Inside each arm of the drone the leads must be held at one point, so that folding the arm never tugs at the motor. Your part does this holding.

It sits on a flat boss inside the arm, our datum (z = 0). A round peg of the cover, 3.5 mm across at its tip and slightly thicker above, comes down through the middle and touches the boss. On one side of the peg, 4.1 mm off centre, three leads of 1.0 mm run one above another. On the other side, at the same distance, run a lamp cable of 1.1 mm and, in the front arms only, a coax of 0.8 mm. All run along the arm, between z 1.7 and 4.7.

The channel leaves 14 mm across and 6.5 mm of height. Pull is light, and insulation must not be cut. 80,000 a year, one design for all arms.

A soft block does it without any hardware. I mould it in TPU, which grips insulation without cutting it: 5.4 mm along the arm, 12.2 mm across and 5.2 mm high, with sides tapering by 1°.

The hole in the middle is 3.25 mm, so it stretches by 0.25 mm over the peg and the clamp stays on the cover while the arm is closed. Once the peg stands on its boss, the clamp cannot leave.

Each side has a slot 3.6 mm deep, open at the top, where the leads are pushed in. It is 0.8 mm wide at the bottom and about 0.9 mm at the mouth. Three 1.0 mm leads fill 3 mm of the depth and are squeezed by 0.1 to 0.2 mm; the lamp cable is held more firmly. The 0.8 mm coax is guided rather than gripped, so its strain relief has to come from slack.

The part in FreeCAD (millimetres):

```python
"""Cable clamp."""

import math
import FreeCAD as App
import Part
from FreeCAD import Vector

CLAMP, CLAMP_SLOT_Y, CLAMP_SLOT = (5.4, 12.2, 5.2), 4.1, (0.8, 3.6)      # along the arm, across, height; slots off centre; a slot's width at the bottom, depth


def tan(degrees):
    return math.tan(math.radians(degrees))


def oblong(u, v, radius, z):
    """A wire round a rectangle reaching u and v either side of the centre, with rounded corners, at height z."""
    k = radius * (1 - math.sqrt(0.5))
    corners = [
        ((-u, -v + radius), (-u + k, -v + k), (-u + radius, -v)),
        ((u - radius, -v), (u - k, -v + k), (u, -v + radius)),
        ((u, v - radius), (u - k, v - k), (u - radius, v)),
        ((-u + radius, v), (-u + k, v - k), (-u, v - radius)),
    ]
    marks = [[Vector(x, y, z) for x, y in corner] for corner in corners]
    edges = []
    for (start, middle, finish), following in zip(marks, marks[1:] + marks[:1]):
        edges.append(Part.Arc(start, middle, finish).toShape())
        edges.append(Part.LineSegment(finish, following[0]).toShape())
    return Part.Wire(edges)


(length, width, high), (slot, deep) = CLAMP, CLAMP_SLOT

draft = high * tan(1)
clamp = Part.makeLoft([
    oblong(length / 2, width / 2, 1, 0),
    oblong(length / 2 - draft, width / 2 - draft, 1 - draft, high),
], True, True)

cuts = [Part.makeCone(3.25 / 2, 3.25 / 2 + high * tan(0.75), high)]     # stretched 0.25 over the cover's peg
for y in (CLAMP_SLOT_Y, -CLAMP_SLOT_Y):
    bottom, top = slot / 2, slot / 2 + deep * tan(1)
    profile = Part.makePolygon([
        Vector(-length, y - bottom, high - deep),
        Vector(-length, y + bottom, high - deep),
        Vector(-length, y + top, high),
        Vector(-length, y - top, high),
        Vector(-length, y - bottom, high - deep),
    ])
    cuts.append(Part.Face(profile).extrude(Vector(2 * length, 0, 0)))

result = clamp.cut(cuts)
Part.show(result)
```
